This housing carries the drive of a small floor robot. Origin: the turret's vertical axis at the floor, front toward -y.

- Base: four bosses with tops at z = 22.5, at (±71, -10.5) and (±50, 34), for 2.6 mm screws.
- Turret: body radius 18.8, with a flange of radius 21 up to z = 9.4. Its 7 mm neck rises from z = 22 to 27.9 through a 0.5 mm washer. It turns endlessly and pushes up with 3 N.
- Motor, shaft down: 20.1 mm round with flats 15.1 apart, face at z = 30, axis (0, -28). It is fitted last, from above.
- Gears: 37 mm at the origin, on its own shaft, underside z = 28.6; on 2 mm pins, a 28 mm one at (12.3, -17), underside z = 25.3; others up to 33.6 mm at (±21.6, 4.2), (-53, 10.3), (45.2, 8.8) and (60.9, 11.8), underside z = 31.7.
- Brush shafts: 7 mm at the gear and narrowing downward by 0.5° a side, at (±84.4, 16.4), hanging down from 33.6 mm gears at z = 31.7. The base is clear above z = 13.5.
- A centring spring bears on the neck; its coils, 4 mm inside, sit at (-12, 4.8).
- A cover closes it at z = 35.6.
- 200,000 a year.

Every axis has to stand true to the others, so one moulding carries them all. ABS is stiff and shrinks little, and the forces are small. The outline follows the gears with walls that draft thins from 1.6 mm at the floor to 1.4 mm at the top.

The neck runs in a 7.1 mm journal, and a round skirt hangs 0.5 mm clear of the turret's body to z = 9.8, just above its flange. The brush shafts get journals 17.1 mm long with 0.25 mm of play, so a brush tilts by less than 1°.

Pedestals of different heights hold the pins and set the gears' layers. The motor stands on a ledge at z = 30, cut away for the large gear beside it. A seat and peg carry the spring, with a post behind its leg.

The four feet are troughs up to z = 31, because flat ears would bend when the turret takes a knock. Two 2 mm dowels locate the cover, and with it the upper bearings; five screws hold it. Everything draws up or down, so the mould needs no slides.

CAD program (CadQuery, mm):

```python
"""Gear case. The origin is on the floor under the middle of the robot, 84 mm behind the turret's axis; the front is -y."""

import math
import cadquery as cq

THIN = 1.3
DRAFT = 0.6
BIG, SMALL = (2.6, 8), (2.2, 6.5)  # pan-head tapping screws: diameter, length
SHAFT_D = 2
CLOSE = 0.1
DRIVE_MOTOR = dict(d=20.1, flats=15.1, body=25, cap=5, tabs=3, shaft=9, boss=6.1, boss_h=1.6, holes=())  # size 130
TURRET_Y = -84
TURRET_R = 18.8
TURRET_FLANGE_R = 21
TURRET_SPLIT = 8.2
TURRET_TOP = 22
NECK_D = 7
JOURNAL_TOP = 25.4
CAM_FLAT = 2.2
WASHER_T = 0.5
SPRING_WIRE = 0.6
SPRING_R = 2.3
SPRING_REACH = 12
SPRING_LEG = 7
SPRING_Z = 26.3
FINE = 0.5
COARSE = 0.8
Z_PINION = 12
Z_REDUCTION = 54
Z_CENTRE = 72
Z_TAKEOFF, Z_LARGE, Z_SMALL = 15, 40, 20  # 72:1 to the brushes
PIN_Z = 23.5
LEVEL_A = 25.3
LEVEL_B = 28.6
LEVEL_C = 31.7
HUB_D = 5
CASE_Z, CASE_FLOOR, CASE_TOP, CASE_WALL, GEAR_ROOM = TURRET_TOP + WASHER_T, 24, 35.6, 1.6, 1
MOTOR_OUT = 28
MOTOR_Z = 30
WING_ANGLE = 11  # the brush trains lie this far behind the turret
CASE_SCREWS = [(s * x, y) for s in (-1, 1) for x, y in ((41, -97), (68, -50))] + [(-13.2, -102.6)]
CASE_FEET = [(s * x, y) for s in (-1, 1) for x, y in ((71, -94.5), (50, -50))]
CASE_DOWELS, DOWEL_D, FOOT_W, GUSSET_TOP = [(s * 20, -60) for s in (-1, 1)], 2, 8.4, 31
BRUSH_SHAFT = 7
JOURNAL_LOW = 14.5


def sin(a):
    return math.sin(math.radians(a))


def cos(a):
    return math.cos(math.radians(a))


def lean(height, angle=DRAFT):
    return height * math.tan(math.radians(angle))


def polar(origin, distance, angle):
    return origin[0] + distance * cos(angle), origin[1] + distance * sin(angle)


def bearing(a, b):
    return math.degrees(math.atan2(b[1] - a[1], b[0] - a[0]))


def train(teeth, angle):
    """Axes of a straight row of coarse gears that starts at the take-off pinion."""
    out, run = [], 0
    for a, b in zip([Z_TAKEOFF, *teeth], teeth):
        run += COARSE * (a + b) / 2
        out.append(polar(TURRET_AT, run, angle))
    return out


TURRET_AT = (0, TURRET_Y)
MOTOR_AT = (0, TURRET_Y - MOTOR_OUT)
STAGE_1, STAGE_2 = FINE * (Z_PINION + Z_REDUCTION) / 2, FINE * (Z_PINION + Z_CENTRE) / 2
REDUCTION_AT = polar(TURRET_AT, STAGE_2, -90 + math.degrees(math.acos((STAGE_2**2 + MOTOR_OUT**2 - STAGE_1**2) / (2 * STAGE_2 * MOTOR_OUT))))
LEFT_TEETH, RIGHT_TEETH = [Z_LARGE] * 3, [Z_LARGE, Z_SMALL, Z_SMALL, Z_LARGE]  # one more idler reverses the right brush
LEFT, RIGHT = train(LEFT_TEETH, 180 - WING_ANGLE), train(RIGHT_TEETH, WING_ANGLE)
BRUSHES, IDLER_GEARS = [LEFT[-1], RIGHT[-1]], LEFT[:-1] + RIGHT[:-1]
COVER_TOP = CASE_TOP + CASE_WALL
SPRING_AT = (-SPRING_REACH, TURRET_Y + CAM_FLAT + SPRING_WIRE / 2 + SPRING_R)


def link(a, b, width, z0, z1, angle=DRAFT):
    """An oval from centre a to centre b, widest at z0."""
    return (
        cq.Workplane(origin=((a[0] + b[0]) / 2, (a[1] + b[1]) / 2, z0))
        .slot2D(math.dist(a, b) + width, width, bearing(a, b))
        .extrude(z1 - z0, taper=angle)
    )


def taper(places, d, z0, z1, angle=DRAFT):
    """Round bosses or holes of diameter d at z0, which narrow toward z1."""
    height = abs(z1 - z0)
    cone = cq.Solid.makeCone(d / 2, d / 2 - lean(height, angle), height, cq.Vector(0, 0, z0), cq.Vector(0, 0, z1 - z0))
    return cq.Workplane().pushPoints(places).eachpoint(lambda loc: cone.moved(loc))


def bore(places, d, z0, z1, angle=0, lead=0.3):
    """Holes from the mouth z0 to z1, with a lead-in."""
    way = 1 if z1 > z0 else -1
    side = [(0, z0), (d / 2 + lead, z0), (d / 2, z0 + way * lead), (d / 2 - lean(abs(z1 - z0) - lead, angle), z1), (0, z1)]
    hole = cq.Workplane("XZ").polyline(side).close().revolve(360, (0, 0, 0), (0, 1, 0)).val()
    return cq.Workplane().pushPoints(places).eachpoint(lambda loc: hole.moved(loc))


def boss_d(screw):
    return 2 * screw[0] + 0.3


def bosses(places, screw, root, face):
    return taper(places, boss_d(screw) + 2 * lean(abs(face - root)), root, face)


def pilots(places, screw, face, end):
    return bore(places, round(0.79 * screw[0], 2), face, end, 0.5)


def clearances(places, d, z0, z1):
    return cq.Workplane(origin=(0, 0, z0)).pushPoints(places).circle(d / 2).extrude(z1 - z0)


def case_lobes(grow, z0, z1):
    """Lobes round the gears and the motor, which together make the gear case."""
    room = lambda module, count: module * (count + 2) + 2 * (GEAR_ROOM + grow)
    lobes = taper([TURRET_AT], room(FINE, Z_CENTRE) + 1.2, z0, z1)
    for brush in BRUSHES:
        lobes = lobes.union(link(polar(TURRET_AT, 8, bearing(TURRET_AT, brush)), brush, room(COARSE, Z_LARGE), z0, z1))
    motor = (
        cq.Workplane(origin=(0, MOTOR_AT[1] + 5.5, z0))
        .rect(DRIVE_MOTOR["d"] + 1 - 2 * 4, DRIVE_MOTOR["flats"] + 12 - 2 * 4)
        .offset2D(4 + grow)
        .extrude(z1 - z0, taper=DRAFT)
    )
    return lobes.union(taper([REDUCTION_AT], room(FINE, Z_REDUCTION), z0, z1)).union(motor)


def motor_room(motor, grow, at, z0, z1):
    return (
        cq.Workplane(origin=(*at, z0))
        .rect(2 * motor["d"], motor["flats"] + 2 * grow)
        .extrude(z1 - z0, taper=DRAFT)
        .intersect(taper([at], motor["d"] + 2 * grow, z0, z1))
    )


def case_ears(places, width, z0, z1, angle=DRAFT):
    """Ears that reach from these places to the nearer train of gears."""
    near = lambda at: min([*LEFT, *RIGHT, MOTOR_AT], key=lambda axis: math.dist(axis, at))
    ears = cq.Workplane()
    for at in places:
        ears = ears.union(link(at, polar(at, 9, bearing(at, near(at))), width, z0, z1, angle))
    return ears


housing_low, journal = TURRET_SPLIT + 1.6, BRUSH_SHAFT + 0.25

# the motor stands on a ledge, clear of its pinion and of the reduction gear
x, y = DRIVE_MOTOR["d"] / 2 + THIN, MOTOR_AT[1] - DRIVE_MOTOR["flats"] / 2 - THIN
corner = 4.7
cradle = (
    cq.Workplane(origin=(0, 0, CASE_FLOOR))
    .moveTo(-x, MOTOR_AT[1] + 5.5)
    .lineTo(-x, y + corner)
    .tangentArcPoint((corner, -corner))
    .lineTo(x - corner, y)
    .tangentArcPoint((corner, corner))
    .lineTo(x, MOTOR_AT[1] + 5.5)
    .close()
    .extrude(CASE_TOP - 1 - CASE_FLOOR, taper=DRAFT)
    .cut(motor_room(DRIVE_MOTOR, 0.15, MOTOR_AT, CASE_TOP - 1, MOTOR_Z))
    .cut(motor_room(DRIVE_MOTOR, -1.2, MOTOR_AT, MOTOR_Z, CASE_FLOOR))
    .cut(taper([REDUCTION_AT], FINE * (Z_REDUCTION + 2) + 1.6, CASE_TOP, CASE_FLOOR))
)

# the four feet are troughs, whose sides carry the load on the turret into the wall
case = case_ears(CASE_FEET, FOOT_W, CASE_Z, GUSSET_TOP)
case = case.cut(case_ears(CASE_FEET, FOOT_W - 2 * THIN, GUSSET_TOP, CASE_FLOOR))
case = case.union(case_lobes(CASE_WALL, CASE_Z, CASE_TOP))
case = case.union(case_ears(CASE_SCREWS, 6, CASE_Z, CASE_FLOOR, 0))
case = case.union(bosses(CASE_SCREWS, SMALL, CASE_FLOOR, CASE_TOP))
# two dowels locate the cover, and with it the upper bearings
case = case.union(taper(CASE_DOWELS, DOWEL_D + 1.4, CASE_Z, CASE_TOP))
case = case.union(taper(CASE_DOWELS, DOWEL_D, CASE_TOP, COVER_TOP + 0.4, 2))
case = case.cut(case_lobes(0.1, CASE_TOP, CASE_FLOOR))
case = case.union(cradle)
case = case.cut(clearances([MOTOR_AT], SHAFT_D + 1, CASE_Z, CASE_FLOOR))
case = case.cut(pilots(CASE_SCREWS, SMALL, CASE_TOP, CASE_FLOOR))
case = case.cut(clearances(CASE_FEET, BIG[0] + 0.3, CASE_Z, CASE_FLOOR))
# round housing of the turret, and the journal of its neck
case = case.union(taper([TURRET_AT], 2 * TURRET_FLANGE_R - 0.2, CASE_Z, housing_low))
case = case.cut(bore([TURRET_AT], 2 * TURRET_R + 1, housing_low, CASE_Z, DRAFT, 0.4))
case = case.union(taper([TURRET_AT], NECK_D + 3, CASE_FLOOR, JOURNAL_TOP))
case = case.cut(bore([TURRET_AT], NECK_D + CLOSE, CASE_Z, JOURNAL_TOP, 0.5))
# seat and peg of the centring spring, and the post behind its leg; the centre gear keeps it on
spring_top = LEVEL_B - 0.2
case = case.union(taper([SPRING_AT], 2 * SPRING_R + SPRING_WIRE, CASE_FLOOR, SPRING_Z - SPRING_WIRE / 2))
case = case.union(taper([SPRING_AT], 2 * SPRING_R - SPRING_WIRE - 0.3, CASE_FLOOR, spring_top, 1))
case = case.union(
    cq.Workplane(origin=(SPRING_AT[0] + SPRING_LEG, SPRING_AT[1] + SPRING_R + SPRING_WIRE / 2 + 1, CASE_FLOOR))
    .rect(2, 2)
    .extrude(spring_top - CASE_FLOOR, taper=DRAFT)
)
# pedestals of the pins, journals of the brush shafts
case = case.union(taper(IDLER_GEARS, HUB_D, CASE_FLOOR, LEVEL_C - 0.1))
case = case.cut(bore(IDLER_GEARS, SHAFT_D + 0.15, LEVEL_C - 0.1, PIN_Z, 0.55))
case = case.union(taper([REDUCTION_AT], HUB_D, CASE_FLOOR, LEVEL_A - 0.1))
case = case.cut(bore([REDUCTION_AT], SHAFT_D + 0.04, LEVEL_A - 0.1, PIN_Z, lead=0.2))
case = case.union(taper(BRUSHES, journal + 2.8, CASE_FLOOR, LEVEL_C - 0.1))
case = case.union(taper(BRUSHES, journal + 2.6, CASE_Z, JOURNAL_LOW))
case = case.cut(bore(BRUSHES, journal, LEVEL_C - 0.1, JOURNAL_LOW, 0.5))

result = case
```
